Where two hollow bamboo rails cross on a folding chair, they must still turn freely when the owner has drawn the joint up snugly. An M8 × 70 bolt passes through this part and screws into a sleeve nut, 10 mm across and 25 mm long under its head, which butts against this part's end. Between the faces under the two heads lie 36.5 mm of one rail, a 2.5 mm washer and 35 mm of the other, and they need about 1 mm of end play. The holes in the rails are 10.5 mm. Each joint carries up to about 1,000 N across its axis, in rain and salt air. There are two joints a chair: 4,000 a year.

The part is a spacer that takes the clamping force in place of the cane. Rails and washer add up to 74 mm; with 1 mm of play the heads must stand 75 mm apart, and the sleeve supplies 25 of that. So the tube is 50 mm long, and its length is the dimension to hold.

It is 10 mm outside, the same as the sleeve, so both rails turn on one diameter with 0.5 mm of play. The 8.4 mm bore clears the bolt and leaves a 0.8 mm wall of 23 mm². In S235 steel that yields at about 5.4 kN, so the bolt is drawn up snugly, not to its full strength. The bolt inside shares the load across the joint.

It is sawn from tube, tumbled to take off burrs that would wear the cane, and zinc-plated 8 µm against rust.

CAD program (OpenSCAD, mm):

```openscad
// Pivot tube.

$fn = 96;

SLEEVE_D = 10;
TUBE_BORE = 8.4;
TUBE_LENGTH = 50;

eps = 0.01;

module pivot_tube(d = SLEEVE_D, bore = TUBE_BORE, height = TUBE_LENGTH) {
    difference() {
        cylinder(d = d, h = height);
        translate([0, 0, -eps])
            cylinder(d = bore, h = height + 2 * eps);
    }
}

pivot_tube();
```
